- Job: hold down and protect the three motor leads that run along the top of a quadcopter's arm.
- The leads are 2.8 mm thick and lie side by side at a pitch of 2.9 mm.
- They are soldered at both ends before the cover goes on, and stay soldered when an arm is changed.
- The arm's top is flat and 15 mm wide, with no holes to spare.
- Measured from the aircraft's centre, a plate ends at 64 mm and a sleeve round the leads begins at 191 mm. The cover lies between them.
- It sees propeller wash, knocks in the crate, and -10 to 35 °C in dry weather.
- 8,000 a year.

Since the leads are already soldered, a closed tube can't be threaded on. The cover is a channel, open below by 9 mm, that drops over the 8.6 mm row of leads.

Its section is the same all along, and 8,000 pieces of 120 mm come to nearly a kilometre a year. That suits an extruded PVC profile sawn to length, with no mould per piece.

The walls are 1 mm. Inside there is 11 mm of width and 4.4 mm of height, so the leads lie loose. The two lower edges turn inward by 2 mm each and give 480 mm² for adhesive tape, because the arm has no room for screws. At 13 mm wide the cover stays 1 mm inside each edge of the arm. Bevelled top corners leave no sharp edge to snag. To change an arm, the crew peels the cover off and tapes it down again.

The model, in CadQuery:

```python
"""Wire cover. x runs outward along the arm from the cover's inner end, 70 mm from the aircraft's centre; the arm's top is z = 0."""

import cadquery as cq

COVER_L = 120
COVER_W = 13
COVER_H = 5.4
COVER_WALL = 1
COVER_BEVEL = 1.5
COVER_OPENING = 9  # open below, so that it drops over the three leads


def cover_section():
    """The cover's outline (v across the arm, z up): a bevelled channel on two feet that are turned inward."""
    def skin(inset):
        half, top, bevel = COVER_W / 2 - inset, COVER_H - inset, COVER_BEVEL - 0.6 * inset
        return [(half - bevel, top), (half, top - bevel), (half, inset), (COVER_OPENING / 2, inset)]
    half = skin(0) + skin(COVER_WALL)[::-1]
    return half + [(-v, z) for v, z in reversed(half)]


cover = cq.Workplane("YZ").polyline(cover_section()).close().extrude(COVER_L)

result = cover
```
